Lying round a 200 mm wafer in an etch chamber, this ring evens the etch at the wafer's edge and shields an aluminium pedestal from chlorine, bromine and fluorine plasma, leaving no metal on the wafer. Taking heights from the pedestal's shoulder and diameters about its axis, it rests on the shoulder (out to 212 mm) round a 194.4 mm post with a sharp-cornered flat 92.87 mm from the axis; ends just under the wafer, whose back is at 25.5 mm and whose 57.5 mm flat is aligned; covers an insulator rim of 213 to 236 mm, 5.5 mm high, with a ledge 1 mm below the shoulder outside; and carries a 15 mm thick cover, bore 199.5 mm with 0.4 mm bevels, below the wafer. The post warms from 20 to 100 °C, the ring reaches 150 °C, hands squeeze it with up to 100 N, and 400 are needed yearly.

Fused quartz insulates and erodes into gases, so it should leave almost no metal. The blank is flared from heavy-wall tube, annealed and diamond-ground all over, which wastes less quartz than cutting from a slab.

The post's radius grows 0.18 mm, so the 195 mm bore leaves 0.3 mm. Its flat follows the wafer's and keys the ring; the 8 mm corner radii still leave 0.21 mm.

Height is 25.4 mm, 0.1 mm short of the wafer. The 199 mm collar enters the cover's bore, and its 0.5 mm root radius clears the bevel of a centred cover. A 9.5 mm flange keeps the cover 1 mm below the wafer.

The groove, 212 to 237 mm and 6.4 mm deep, clears the insulator's rim by 0.5 mm at each side. The lip outside it blocks a straight plasma path and hangs clear of the ledge.

Bevels protect the exposed edges. The collar's 2 mm wall won't take 100 N, so hands must hold the flange.

The part in OpenSCAD (millimetres):

```openscad
// Focus ring.

$fn = 240;

BORE_D = 195;  // slips over a pedestal of 194.4
FLAT_L = 57.5;  // follows the 57.5 mm flat of a JEITA 200 mm wafer, and keys the ring to the pedestal
FLAT_CORNER_R = 8;  // left by the diamond tool
HEIGHT = 25.4;
COLLAR_D = 199;  // in the chamber the collar points up and ends under the wafer's edge
FLANGE_D = 243;
FLANGE_T = 9.5;
GROOVE_IN_D = 212;  // the groove caps the rim of the chamber's insulator
GROOVE_OUT_D = 237;
GROOVE_DEPTH = 6.4;
RIM_BEVEL = 1;
BEVEL = 0.4;  // against chipping, on both ends
ROOT_R = 0.5;  // at the collar's root; an upper ring with a 0.4 bevel clears it and lies flat
GROOVE_R = 0.5;  // in the groove's corners
COLLAR_H = HEIGHT - FLANGE_T;
GROOVE_Z = HEIGHT - GROOVE_DEPTH;
FLAT_Y = sqrt(pow(BORE_D, 2) - pow(FLAT_L, 2)) / 2;

BLANK_R = FLAT_Y - 5;  // inside of the revolved blank, within the bore
FILLET_FN = 32;
eps = 0.01;

// Collar and flange
module collar_and_flange() {
    offset(r = -ROOT_R, $fn = FILLET_FN) offset(delta = ROOT_R)
        polygon([
            [BLANK_R, 0],
            [COLLAR_D / 2 - BEVEL, 0],
            [COLLAR_D / 2, BEVEL],
            [COLLAR_D / 2, COLLAR_H],
            [FLANGE_D / 2 - RIM_BEVEL, COLLAR_H],
            [FLANGE_D / 2, COLLAR_H + RIM_BEVEL],
            [FLANGE_D / 2, HEIGHT - BEVEL],
            [FLANGE_D / 2 - BEVEL, HEIGHT],
            [BLANK_R, HEIGHT]
        ]);
}

// Groove between the seat and the outer lip
module groove() {
    offset(r = GROOVE_R, $fn = FILLET_FN) offset(delta = -GROOVE_R)
        translate([GROOVE_IN_D / 2, GROOVE_Z])
            square([(GROOVE_OUT_D - GROOVE_IN_D) / 2, GROOVE_DEPTH + 2 * GROOVE_R]);
    // Bevelled mouth
    polygon([
        [GROOVE_IN_D / 2, HEIGHT - BEVEL],
        [GROOVE_OUT_D / 2, HEIGHT - BEVEL],
        [GROOVE_OUT_D / 2 + BEVEL + eps, HEIGHT + eps],
        [GROOVE_IN_D / 2 - BEVEL - eps, HEIGHT + eps]
    ]);
}

// Bore with its flat, widened all round by grow
module bore(grow = 0) {
    offset(r = FLAT_CORNER_R + grow) offset(delta = -FLAT_CORNER_R)
        difference() {
            circle(d = BORE_D);
            translate([-BORE_D / 2, -FLAT_Y - BORE_D])
                square(BORE_D);
        }
}

module bore_bevel() {
    hull() {
        translate([0, 0, -eps])
            linear_extrude(eps) bore(BEVEL);
        linear_extrude(BEVEL) bore();
    }
}

difference() {
    rotate_extrude()
        difference() {
            collar_and_flange();
            groove();
        }

    translate([0, 0, -eps])
        linear_extrude(HEIGHT + 2 * eps) bore();

    // Bevels against chipping, on both ends
    bore_bevel();
    translate([0, 0, HEIGHT])
        mirror([0, 0, 1]) bore_bevel();
}
```
